In a robot joint, one fixed case ties the output bearing, the gear and the mounting together. Distances run forward from its rear face.

- Bearing: outer ring of 76 mm, rear face at 26.5 mm. A separate clamping ring with a 76 mm bore pulls it back with six M3 on an 82 mm circle, and ends at 21.7 mm.
- Turning inside: a disc of 65 mm back to 23.5 mm, screw heads to 20.5 mm, then a gear cup of about 44 mm.
- Circular spline: 60 × 6.5 mm, flush with the rear face, twelve M3 on a 54 mm circle. It is fitted after the cup.
- Motor housing: centred on the same spline. Its 63.8 mm spigot enters 2.8 mm and presses a 1.5 mm O-ring.
- Mounting, on a 79 mm circle: six M4 in line with the M3 in front, and one 3 mm dowel 11° past an M4, all through the motor housing's 4.5 mm flange. Two M2.5 on the same circle, 60° and 240° past the dowel, hold that flange until then. Angles run anticlockwise, seen from the front.
- Surrounding cover: 89 mm bore.
- Loads: 70 Nm gear torque, 200 Nm tilting, both peak. Grease-tight. 20 a year.

The spline has to go onto a cup that is already in place, so I leave the case open behind, where the teeth can be seen meeting. It is turned from 6061-T6, with the front spigot and the spline's seat finished in one chucking, because the gear tolerates little runout.

The spigot is 76 mm with 0.004 mm of play. It pushes on the bearing's outer ring and carries an O-ring groove. The spline's seat is only 2.5 mm deep; behind it the bore opens to 64 mm, so that the motor housing can centre on the same spline, with room for its seal.

At 70 Nm the twelve M3 share 70 / 0.027 = 2.6 kN, about 216 N each. The M4 threads are 8.6 mm deep, two diameters.

Only the screws and the dowel need the full 87 mm. Between them the outside is milled down to 81 mm in front and 71 mm behind, which leaves a 4 mm wall round the 63 mm bore.

The model, in CadQuery:

```python
"""Gear case 17. z runs forward from the front face of the clamping ring; the case's rear face, the brief's datum, is at z = -40.5."""

import cadquery as cq

# Thread pitches
PITCH = {2.5: 0.45, 3: 0.5, 4: 0.7}
RUN_OUT = 3                 # pitches that a blind hole is drilled past its thread
LEAD_IN = 0.5
REGISTER = 0.004
PRESS = 0.02
CASE_SPIGOT = 7
O_RING_DEPTH = 1.2
O_RING_WIDTH = 2
GLAND = 4
CASE_FLANGE = 4.5
LOBE = 8.6
LOBE_ROOT = 6.5
CASE_COLLAR = 5
SMALL_DOWEL_DEPTH = 6.5
DOWEL_D = 3

# Holes evenly spaced on a pitch circle: circle, count, start
ring_holes = (82, 6, 30)
case_holes = (79, 2, 101)
mount_holes = (79, 6, 30)
mount_dowel = (79, 1, 41)
spline_holes = (54, 12, 0)

ring_screw = (3, 25)
case_screw, case_sink = (2.5, 8), 2.6
spline_screw = (3, 12)
mount_thread = 8.6

outer = 87
ring_d = 81
waist = 71
case_bore = 63
cup = 43.2
spline = (60, 6.5)
crossed = (60, 76)

# Stations along the axis
crossed_back = -14
ring_back = -19
split = -40.5
spline_front = split + spline[1]
spline_thread = spline_screw[1] - spline[1] + 0.5
ledge = spline_front + spline_thread


def angles(pattern):
    circle, count, start = pattern
    return [start + k * 360 / count for k in range(count)]


def drill(body, pattern, z, d, depth):
    """Drill from z; a positive depth runs forward, a negative one back."""
    circle, count, start = pattern
    holes = (
        cq.Workplane("XY", origin=(0, 0, z))
        .polarArray(circle / 2, start, 360, count)
        .circle(d / 2)
        .extrude(depth)
    )
    return body.cut(holes)


def tap_blind(body, pattern, z, size, depth):
    run_out = RUN_OUT * PITCH[size]
    body = drill(body, pattern, z, size, depth)
    return drill(body, pattern, z, size - PITCH[size], depth + (run_out if depth > 0 else -run_out))


def lobed(d, high):
    """A round body with a rib out to each screw; the further holes widen a rib."""
    reach = mount_holes[0] / 2
    height = high - split
    plane = cq.Workplane("XY", origin=(0, 0, split))
    outline = plane.circle(d / 2 + LOBE_ROOT).extrude(height)
    width = LOBE + 2 * LOBE_ROOT
    rib = (
        cq.Workplane("XY", origin=(0, 0, split))
        .center(reach / 2, 0)
        .slot2D(reach + width, width)
        .extrude(height)
    )
    for angle in angles(mount_holes) + angles(case_holes) + angles(mount_dowel):
        outline = outline.union(rib.rotate((0, 0, 0), (0, 0, 1), angle))
    return (
        outline.faces("<Z").wires().toPending()
        .offset2D(-LOBE_ROOT)
        .extrude(height, combine=False)
    )


def cut_lobes(body, d, high):
    scrap = cq.Workplane("XY", origin=(0, 0, split)).circle(outer).extrude(high - split)
    return body.cut(scrap.cut(lobed(d, high)))


def thread_depth(screw, clamped):
    return round(screw[1] - clamped + 1.6 * PITCH[screw[0]], 1)


# Half section as (radius, z), each open edge chamfered
spigot = (crossed[1] - REGISTER) / 2
spigot_bore = (crossed[1] - CASE_SPIGOT) / 2
cup_bore = (cup + 2.5) / 2
spline_bore = (spline[0] + REGISTER) / 2
gland = (spline[0] + 2 * O_RING_WIDTH) / 2
section = [
    (spigot - LEAD_IN, crossed_back),
    (spigot, crossed_back - LEAD_IN),
    (spigot, ring_back),
    (outer / 2 - LEAD_IN, ring_back),
    (outer / 2, ring_back - LEAD_IN),
    (outer / 2, split + LEAD_IN),
    (outer / 2 - LEAD_IN, split),
    (gland + LEAD_IN, split),
    (gland, split + LEAD_IN),
    (gland, split + GLAND),
    (spline_bore + LEAD_IN, split + GLAND),
    (spline_bore, split + GLAND + LEAD_IN),
    (spline_bore, spline_front),
    (cup_bore + LEAD_IN, spline_front),
    (cup_bore, spline_front + LEAD_IN),
    (cup_bore, ledge - LEAD_IN),
    (cup_bore + LEAD_IN, ledge),
    (case_bore / 2, ledge),
    (case_bore / 2, ring_back - 2 - LEAD_IN),
    (case_bore / 2 + LEAD_IN, ring_back - 2),
    (spigot_bore, ring_back - 2),
    (spigot_bore, crossed_back - LEAD_IN),
    (spigot_bore + LEAD_IN, crossed_back),
]
part = cq.Workplane("XZ").polyline(section).close().revolve(360, (0, 0), (0, 1))

o_ring = (
    cq.Workplane("XY", origin=(0, 0, crossed_back - 1.5))
    .circle(outer / 2)
    .circle(crossed[1] / 2 - O_RING_DEPTH)
    .extrude(-O_RING_WIDTH)
)
part = part.cut(o_ring)

part = cut_lobes(part, ring_d, ring_back)
part = cut_lobes(part, waist, ring_back - CASE_COLLAR)

# Blind threads for the bearing ring, the mounting and the housing
ring_depth = thread_depth(ring_screw, -ring_back)
case_depth = thread_depth(case_screw, CASE_FLANGE - case_sink)
part = tap_blind(part, ring_holes, ring_back, ring_screw[0], -ring_depth)
part = tap_blind(part, mount_holes, split, 4, mount_thread)
part = tap_blind(part, case_holes, split, case_screw[0], case_depth)
part = drill(part, spline_holes, spline_front, spline_screw[0], spline_thread)
part = drill(part, mount_dowel, split, DOWEL_D - PRESS, SMALL_DOWEL_DEPTH)

result = part
```
